We need the former for the mains-side winding of a 25 kHz power transformer, 300 a year.

The winding has 26 turns in two layers of 13. Each turn is three litz wires of 1.45 mm side by side, and 0.5 mm of insulating paper goes on top. It carries 13 A at 310 V, runs warm and is varnished in place.

Everything is round one axis. The ferrite core's post inside may be up to 31 mm in diameter. The core's window is at least 70 mm high. The cast high-voltage coil, with a bore of 42.4 mm, slides over the finished winding.

Both leads, each a bundle of the three wires about 3.1 mm thick, leave through the upper end, on opposite sides and 19 mm from the axis. There they pass beside the core, which is 30 mm deep.

Post, window and outer coil leave a narrow ring for this former, so its walls must be thin and accurate. I turn it from phenolic laminate. That insulates, doesn't soften as the copper warms, and needs no mould at 300 a year.

The bore is 31.4 mm and the cheeks are 42 mm across, which leaves 0.2 mm a side to the post and to the outer coil. The length of 69.4 mm leaves 0.6 mm in the window.

The tube's wall is 1.5 mm and the cheeks are 2 mm thick. Between them is a channel 3.8 mm deep and 65.4 mm long. Two layers and the paper need 2 × 1.45 + 0.5 = 3.4 mm of depth, and a layer of 13 turns, which climbs by one more width, needs 14 × 3 × 1.45 = 61 mm of length.

Two notches, 3.2 mm wide, are milled into the upper cheek for the leads. They stop 0.2 mm short of the tube's outside, so the tube stays whole.

CAD program (build123d, mm):

```python
"""Primary bobbin."""

from build123d import *

PRIMARY = dict(bore=31.4, tube=34.4, flange=42, length=69.4, winding=41)
CHEEK = 2
LEAD_R = 19
LEAD_NOTCH = 3.2


def outline(points, plane=Plane.XY):
    with BuildSketch(plane) as sketch:
        with BuildLine():
            Polyline(*points, close=True)
        make_face()
    return sketch.sketch


def half_section(*points):
    """The half section of a turned piece, from (diameter, z) corners."""
    return outline([(d / 2, z) for d, z in points], Plane.XZ)


def bobbin(bore, tube, flange, length, **_):
    with BuildPart() as former:
        revolve(half_section((bore, 0), (flange, 0), (flange, CHEEK), (tube, CHEEK), (tube, length - CHEEK), (flange, length - CHEEK), (flange, length), (bore, length)), Axis.Z)
        with BuildSketch(Plane.XY.offset(length)):  # notches for the two leads
            with PolarLocations(LEAD_R + 2.5, 2):
                SlotCenterToCenter(5, LEAD_NOTCH)
        extrude(amount=-CHEEK, mode=Mode.SUBTRACT)
    return former.part


result = bobbin(**PRIMARY)
```
